- Job: tighten the load cable's clamp from the front of a distribution-board switch, with a size 2 cross driver (Z2).
- Datum: underside of the clamp's roof; up is toward the driver.
- Roof: M4 thread, 2.44 mm thick.
- Travel: the tip goes from flush with the datum to 6.6 mm below it.
- A loose stirrup hangs on the screw. The tip presses its foot on the cable. Its fork, 0.5 mm thick with a 3.55 mm slot, lies 9.04 mm above the tip and must rise when the screw is undone.
- Case: a 4 mm guide hole lies 18.7 to 19.9 mm up. The driver hole is 6.5 mm wide and opens at the front face, 32.1 mm up. The head must stay below that face.
- Torque: 2.9 N m on dry threads, about 3.8 kN of thrust.
- Indoors; may be retightened in service.
- Quantity: 100,000 a year.

The clamp lies deep in the case, so a plain shank carries the head up to the driver.

- **Length:** the flange's underside is 27.5 mm from the tip. Fully tightened it stops 1 mm above the guide hole. Fully undone, the head's top is 30 mm up, 2.1 mm inside the front face.
- **Thread:** M4 over 8.84 mm. At full travel 8.84 - 6.6 = 2.24 mm of it is still in the roof.
- **Neck:** 3.2 mm across and 0.8 mm long, for the fork. The 4 mm thread below cannot pass the 3.55 mm slot, so it lifts the stirrup.
- **Shank:** 3.55 mm, the blank size for rolling M4. It clears the 4 mm guide.
- **Head:** 5.2 mm, with a Z2 cross recess, on a 6 mm flange.
- **Material:** boron steel, cold headed, rolled, hardened and zinc plated. The torque puts 16 x 2,900 / (π x 3.2³) = 450 MPa of shear in the neck, hence the hardening.

The part in CadQuery (millimetres):

```python
"""Long screw."""

import cadquery as cq

PLAY = 0.2
OPENING = 6.9
CLAMP_TRAVEL = 6.6
CAGE_T = 1.2
LAP_GAP = 0.04
TONGUE_T = 1.2
SILL = CAGE_T + TONGUE_T
LINTEL = SILL + OPENING
STIRRUP_T = 0.5
ROOF = LINTEL + STIRRUP_T
CAGE_H = ROOF + 2 * CAGE_T + LAP_GAP
STIRRUP_H = CAGE_H + CLAMP_TRAVEL - ROOF
THREAD = 4
SHANK_D = 3.55
NECK_D = 3.2
NECK_L = 0.8
FLANGE_D, FLANGE_H, HEAD_D, HEAD_H = 6, 0.9, 5.2, 1.6
CROSS_L, CROSS_W, CROSS_DEPTH, CORE_TOP, CORE_FOOT = 4.3, 1, 2, 3, 1.8  # ISO 4757 recess Z2, with upright ends to its wings
THREAD_L = STIRRUP_H - PLAY
LONG_SCREW = 27.5
length = LONG_SCREW

steps = [(THREAD, THREAD_L), (NECK_D, THREAD_L + NECK_L), (SHANK_D, length), (FLANGE_D, length + FLANGE_H), (HEAD_D, length + FLANGE_H + HEAD_H)]
part = cq.Workplane("XY")
for (d, end), start in zip(steps, [0] + [z for _, z in steps]):
    part = part.union(cq.Workplane("XY", origin=(0, 0, start)).circle(d / 2).extrude(end - start))
rims = cq.selectors.RadiusNthSelector(-1) + cq.selectors.StringSyntaxSelector(">Z")
part = part.edges(rims).fillet(0.3)

recess = cq.Workplane("XY", origin=(0, 0, steps[-1][1] - CROSS_DEPTH))
cross = recess.rect(CROSS_L, CROSS_W).extrude(CROSS_DEPTH).union(
    recess.rect(CROSS_W, CROSS_L).extrude(CROSS_DEPTH)
)
core = cq.Solid.makeCone(CORE_FOOT / 2, CORE_TOP / 2, CROSS_DEPTH, pnt=cq.Vector(0, 0, steps[-1][1] - CROSS_DEPTH))

result = part.cut(cross).cut(cq.Workplane(obj=core))
```
